The planting linkage has eleven pivots that each need an end cap, so 3,300 caps a year.

Every pivot turns on 608 bearings: 8 mm bore, 22 mm outside, inner ring 12.5 mm over its shoulder. An M8 bolt, 13 mm across flats, clamps the inner ring through the cap. The outer ring and the link around it must stay free to turn.

In nine pivots the bearing's face is flush with a 28 mm boss. In the other two it lies 1 mm below the face of an 8 mm link plate, in a 22 mm bore, and the cap must keep that plate on the bearing if its press fit works loose.

The pivots' axes lie level, and soil falls on all of them. One cap has to suit both kinds of pivot.

At 3,300 a year this is bar-lathe work, so the cap is a plain turned shape in free-cutting 11SMnPb30.

A 12 mm spigot presses on the inner ring only, since the ring's shoulder is 12.5 mm. The spigot is 1.5 mm long. At the two recessed pivots it reaches down 1 mm to the bearing and still holds the brim 0.5 mm off the moving plate. At the flush pivots the gap is the full 1.5 mm.

The brim is 26 mm across, 2 mm wider all round than the 22 mm bore. The plate cannot pass it. It stands upright beside the bearing and screens its face from thrown soil, but fine soil can still fall into the open gap, so the bearings must be the sealed kind, 608-2RS. It is 2.5 mm thick, enough for the bolt head to bear on.

The 8.2 mm bore clears the M8 bolt.

The spigot's end is chamfered only 0.1 mm, outside and in the bore. Chamfers of 0.5 mm would leave it an end face of only 9.2 to 11 mm, or 29 mm². An M8 bolt of class 8.8 at its full torque of 25 N m pulls about 17 kN. That would make 600 MPa, and drawn 11SMnPb30 yields near 375 MPa, so the face would crush and the bolt lose its grip. With 0.1 mm the face is 8.4 to 11.8 mm, or 54 mm², and would carry 315 MPa.

At the head's end the bore has a 0.5 mm chamfer, because the fillet under the bolt head can reach 9.2 mm across and would ride on a sharper edge. The head bears on 9.2 to 11.6 mm, or 39 mm², and full torque would make 434 MPa there. So the bolt is tightened to 18 N m and pulls about 12.2 kN. That makes 311 MPa under the head and 226 MPa on the spigot, where 0.5 mm chamfers would still make 427 MPa.

The part in build123d (millimetres):

```python
"""Pivot cap. Clamps the inner ring; its brim keeps the link on the bearing, and thrown soil off it."""

from math import radians, sin, tan
from build123d import *

LEAD_IN = 0.5  # in the bore it clears the fillet under the bolt's head
SPIGOT_LEAD_IN = 0.1  # leaves the spigot enough face for the bolt's pull
PIVOT_CAP_H = 4


def route(points, radii, closed=False):
    """Straights through the points, with an arc of the given radius at each corner."""
    points, corners = [Vector(p) for p in points], []
    for k, (p, r) in enumerate(zip(points, radii)):
        if not r or not closed and k in (0, len(points) - 1):
            corners.append((p, None, p))
            continue
        back, ahead = (points[k - 1] - p).normalized(), (points[(k + 1) % len(points)] - p).normalized()
        half = radians(back.get_angle(ahead)) / 2
        corners.append((p + back * r / tan(half), p + (back + ahead).normalized() * (r / sin(half) - r), p + ahead * r / tan(half)))
    edges = []
    for k, (start, middle, end) in enumerate(corners):
        following = corners[(k + 1) % len(corners)][0]
        if middle is not None:
            edges.append(Edge.make_three_point_arc(start, middle, end))
        if (closed or k < len(corners) - 1) and (following - end).length > 1e-4:
            edges.append(Edge.make_line(end, following))
    return Wire(edges)


def shape(*corners, r=0):
    """A polygon, anticlockwise, with rounded corners (x, y) or (x, y, its own radius)."""
    return Face(route([c[:2] for c in corners], [c[2] if len(c) > 2 else r for c in corners], closed=True))


def revolved(*corners):
    """A solid of revolution about z, from corners (radius, z) or (radius, z, rounding)."""
    with BuildPart() as piece:
        revolve(Plane.XZ * shape(*corners), Axis.Z)
    return piece.part


steps = [(12, 1.5), (26, PIVOT_CAP_H)]
bores = [(8.2, PIVOT_CAP_H)]
start = 0

def side(run, sign):
    corners, z = [], start
    for d, end in run:
        corners += [(d / 2, z), (d / 2, end)]
        z = end
    (r0, z0), (r1, z1) = corners[0], corners[-1]
    first = [(r0 + sign * SPIGOT_LEAD_IN, z0), (r0, z0 + SPIGOT_LEAD_IN)] if r0 else [corners[0]]
    last = [(r1, z1 - LEAD_IN), (r1 + sign * LEAD_IN, z1)] if r1 else [corners[-1]]
    return first + corners[1:-1] + last

result = revolved(*side(steps, -1), *side(bores or [(0, steps[-1][1])], 1)[::-1])
```
